A servo inside an aircraft's tail is reached through an opening in the skin, and this part closes it while letting the servo's arm out. Taking the arm's centre as datum, the opening reaches 130 mm to one side and 14 to the other along the hinge line, 40 mm ahead and 50 behind. Nuts for M3 screws sit under the skin 118 mm to the long side and 8 to the short, 46 mm ahead and 56 behind. The skin's flank is slightly curved and slopes inward toward the rear by about 3.7 degrees. The arm is 4.8 mm thick, some 20 mm wide where it passes the skin, and swings 25 degrees each way about an axis 21 mm below the surface. Air pulls with up to 40 N, in rain. One shape serves the left fin and the tailplane: 24 a year.

The cover lies on the outside of the skin and laps the opening by 12 mm all round, so it needs no recess in a thin skin, and the lap sheds rain as long as its edges stay down. That makes it 168 × 114 mm.

Its inner face copies the curve of the flank with 0.2 mm of play; a flat plate would rock or bend the skin when screwed down. Printing in PA12 gives that curve without a mould, which suits 24 a year. The cover is 4 mm thick for the sake of stiffness. A 1.5 mm one would be strong enough for 40 N spread over four M3 screws, with some 10 MPa in bending, but too limp. Over the 126 mm between screws, bending alone would let its long edges lift some 12 mm; tension in the sheet would cut that to a few millimetres, but the lap would still gape and let rain in. At 4 mm the edges lift about 0.7 mm. The screws are M3 × 10, to reach the nuts through the thicker cover.

The arm leaves through a slot 9 mm wide, with about 2 mm on each side of it. At 25 degrees each way the arm sweeps some 42 mm at the surface and 46 at the cover's outer face; the slot is 76 mm long. The screw holes are 3.4 mm and stand square to the flank, so the heads seat flat.

The part in CadQuery (millimetres):

```python
"""Left rudder hatch, drawn in the fin's frame: x along the hinge line, y aft from the leading edge, outside toward -z.

The arm's middle is at x = -138.8 and its axis at y = 315, z = 0; the hatch's long side points to +x.
HATCH_V and the screws' v count from a line that meets the skin 2 mm behind the arm's centre.
"""

import math
import cadquery as cq

BOND = 0.2  # glue line
PLATE_THIN = 4.76
CLEAR = {3: 3.4, 4: 4.5, 5: 5.5, 6: 6.6, 8: 9, 10: 11, 12: 13}
SHROUD_AHEAD, SHROUD_HALF = 8, 13.6  # where the fixed skins end ahead of a hinge line
SPAR_Y, FOIL_THICK, HINGE_Y = 140, 56, 430
HINGE_INSET = 20
HINGE_PLAY = 0.3
RUDDER_LENGTH = 330
LINK_LENGTH = 115
ROD_END_WIDTH = 7
HORN_FACE = ROD_END_WIDTH / 2 + HINGE_PLAY  # from a hinge to the rib beside it
HATCH_U, HATCH_V, HATCH_LAP, HATCH_THICK = (-130, 14), (-42, 48), 12, 4  # the opening under a servo, about its arm; the cover's thickness keeps its long edges down
SCREWS_U, SCREWS_V = (-118, 8), (-48, 54)
FIN_FOOT = 730
FIN_HEAD = 1064
ARM_U = HORN_FACE + PLATE_THIN / 2
FIN_LENGTH = FIN_HEAD - FIN_FOOT
TAIL_FLANK = 3.7


def flank(inset=0):
    """The (y, z) poles of the foil's lower curve from the spar to the shroud's edge."""
    crest, end_z = inset - FOIL_THICK / 2, inset - SHROUD_HALF
    end_y = HINGE_Y - SHROUD_AHEAD
    run = end_y - SPAR_Y
    return [
        (SPAR_Y, crest),
        (SPAR_Y + 0.3 * run, crest),
        (end_y - 0.35 * run, end_z + 0.44 * (crest - end_z)),
        (end_y, end_z),
    ]


def section(x):
    """The cover's closed profile at a station along the fin."""
    outer, inner = flank(-HATCH_THICK - BOND), flank(-BOND)
    return (
        cq.Workplane("YZ", origin=(x, 0, 0))
        .moveTo(*outer[0])
        .bezier(outer)
        .lineTo(*inner[-1])
        .bezier(inner[::-1])
        .close()
        .val()
    )


# Its edges stand square to the skin's flank.
arm_x = -RUDDER_LENGTH / 2 + HINGE_INSET + ARM_U
arm_v = HINGE_Y - LINK_LENGTH
c, s = math.cos(math.radians(TAIL_FLANK)), math.sin(math.radians(TAIL_FLANK))
place = cq.Plane(origin=(arm_x, arm_v * c, arm_v * s), xDir=(1, 0, 0), normal=(0, -s, c))


def hatch_seat(v):
    """Where a row of screws meets the outside of the skin, and the way out of it."""
    curve = cq.Edge.makeBezier([cq.Vector(arm_x, y, z) for y, z in flank()])
    low, high = 0.0, 1.0
    for _ in range(50):
        middle = (low + high) / 2
        point = curve.positionAt(middle, mode="parameter")
        if point.y * c + point.z * s < arm_v + v:
            low = middle
        else:
            high = middle
    along = curve.tangentAt(low, mode="parameter")
    return curve.positionAt(low, mode="parameter"), cq.Vector(0, along.z, -along.y)


shell = cq.Workplane(obj=cq.Solid.makeLoft([section(-FIN_LENGTH / 2), section(FIN_LENGTH / 2)], True))

outline = (
    cq.Workplane(place)
    .center(-sum(HATCH_U) / 2, sum(HATCH_V) / 2)
    .rect(HATCH_U[1] - HATCH_U[0] + 2 * HATCH_LAP, HATCH_V[1] - HATCH_V[0] + 2 * HATCH_LAP)
    .extrude(80, both=True)
    .edges(cq.selectors.ParallelDirSelector(place.zDir))
    .fillet(6 + HATCH_LAP / 2)
)
slot = cq.Workplane(place).slot2D(76, 9, 90).extrude(80, both=True)

cover = shell.intersect(outline).cut(slot)

for v in SCREWS_V:
    point, out = hatch_seat(v)
    holes = (
        cq.Workplane(cq.Plane(origin=point + out * (HATCH_THICK + 1), xDir=(1, 0, 0), normal=-out))
        .pushPoints([(-u, 0) for u in SCREWS_U])
        .circle(CLEAR[3] / 2)
        .extrude(HATCH_THICK + 2)
    )
    cover = cover.cut(holes)

result = cover
```
